- Middle piece of a levelling mount for a truck's navigation lidar (0.7 kg). It lets the lidar be set 1° either way in roll and pitch, then clamped.
- Datum: the centre of the mount's base surface; x along the truck.
- Below: a bracket, 2 mm thick on the base, with two upright ears. Their inner faces are at x = ±56, they are 76 wide and 20 high, and each has an M4 screw from outside at y = 0, height 12.
- Above: a table whose underside is at height 41. Its four ears, two on each side, hang down to 26.5, with outer faces at y = ±48. Each holds an M4 nut, at x = 30 or -30 and height 32.5, for a screw from outside.
- The lidar's cable, 6 mm thick, rises through the middle.
- Vibration from floor joints. 300 a year.

Roll and pitch need ears in two directions, so the part is a cross of 2 mm DC01: laser cut flat, with two tabs folded down and four up.

The tabs that go down fit inside the lower ears. Each has a single screw, and the weld nuts sit on the tabs' inner sides. The cross therefore turns about one axis for roll, and its tabs clear the bracket's floor by 3.

Pitch works by play. The upper tabs have 5.5 mm holes for M4 screws, 60 apart, which would allow 1.4°. The table is only 96 wide, so it lies between the tabs and misses their top edges. At 1° the ends of its ears, at x = ±50, sink by 0.9, the last 0.4 of it into the bends at the tabs' feet. The bends' radius of 2 stands only 0.04 in their way there, which deburred edges clear, so 1° is reached.

The plate between them lies at 22 to 24, clear of both brackets. A hole of 60 in its middle keeps it away from the cable at any setting.

The model, in build123d:

```python
"""Gimbal cross."""

from build123d import *

SIDES = (-1, 1)
CLEAR = {3: 3.4, 4: 4.5, 5: 5.5, 6: 6.6, 8: 9, 10: 11, 12: 13.5}  # clearance holes
SHEET_T = 2
GIMBAL_L, GIMBAL_W, GIMBAL_Z, GIMBAL_TAB, GIMBAL_TAB_X, WAY_D = 116, 100, (22, 41), (76, 40), 30, 20
NUT_HOLE = {4: 6, 5: 7, 8: 10.5}
CUT = Mode.SUBTRACT


def outline(*corners):
    """A flat outline through corners; a third number rounds that corner."""
    with BuildSketch() as sketch:
        Polygon(*[c[:2] for c in corners], align=None)
        for x, y, *radius in corners:
            if radius:
                fillet(sketch.vertices().sort_by_distance((x, y, 0))[0], radius[0])
    return sketch.sketch


def frame(x0, x1, y0, y1, r=0):
    return outline(*[(x, y, r)[:3 if r else 2] for x, y in ((x0, y0), (x1, y0), (x1, y1), (x0, y1))])


def centred(w, h, r=0, at=(0, 0)):
    return frame(at[0] - w / 2, at[0] + w / 2, at[1] - h / 2, at[1] + h / 2, r)


def beside(points, distance):
    """The polyline that runs a distance to the right of the given one."""
    ways = [(Vector(b[:2]) - Vector(a[:2])).normalized() for a, b in zip(points, points[1:])]
    normals = [Vector(w.Y, -w.X) for w in ways]
    moved = [Vector(p[:2]) + (a + b) * (distance / (1 + a.dot(b))) for p, a, b in zip(points, normals[:1] + normals, normals + normals[-1:])]
    return [(p.X, p.Y) for p in moved]


def strip(t, r, *points):
    """The section of a bent sheet: the points run along one face, the metal lies to their right; r, or a point's third number, is the inside radius."""
    back = beside(points, t)
    right = [(b[0] - a[0]) * (c[1] - b[1]) < (b[1] - a[1]) * (c[0] - b[0]) for a, b, c in zip(points, points[1:], points[2:])]
    radii = [(*p[2:], r)[0] for p in points[1:]]
    one = [(*p[:2], radius + t * turn) for p, radius, turn in zip(points[1:], radii, right)]
    other = [(*p, radius + t * (not turn)) for p, radius, turn in zip(back[1:], radii, right)]
    return outline(points[0], *one, points[-1], back[-1], *other[::-1], back[0])


def pad(sketch, low, high, mode=Mode.ADD, plane=Plane.XY):
    """Extrudes a sketch between two offsets of a plane."""
    extrude(plane.offset(low) * sketch, high - low, dir=plane.z_dir, mode=mode)


def rounds(d, points, low, high, mode=Mode.ADD, plane=Plane.XY):
    with BuildSketch() as sketch:
        with Locations(*points):
            Circle(d / 2)
    pad(sketch.sketch, low, high, mode, plane)


def holes(d, points, low=-2000, high=2000, plane=Plane.XY):
    rounds(d, points, low, high, CUT, plane)


def gimbal_pivots():
    """Heights of the roll screws and the pitch screws above the mount's base surface."""
    return GIMBAL_Z[0] / 2 + 1, sum(GIMBAL_Z) / 2 + 1


t, x, y, (z, top) = SHEET_T, GIMBAL_L / 2 - SHEET_T, GIMBAL_W / 2, GIMBAL_Z
with BuildPart() as cross:
    pad(strip(t, t, (-x, 5), (-x, z + t), (x, z + t), (x, 5)), -GIMBAL_TAB[0] / 2, GIMBAL_TAB[0] / 2, plane=Plane.XZ)
    for s in SIDES:
        pad(strip(t, t, (y, top - 1), (y, z), (-y, z), (-y, top - 1)), s * GIMBAL_TAB_X - GIMBAL_TAB[1] / 2, s * GIMBAL_TAB_X + GIMBAL_TAB[1] / 2, plane=Plane.YZ)
    pad(centred(2 * x - 5 * t, 2 * y - 5 * t), z, z + t)
    holes(NUT_HOLE[4], [(0, gimbal_pivots()[0])], plane=Plane.YZ)
    holes(CLEAR[5], [(s * GIMBAL_TAB_X, gimbal_pivots()[1]) for s in SIDES], plane=Plane.XZ)  # wide, for levelling
    holes(3 * WAY_D, [(0, 0)])

result = cross.part
```
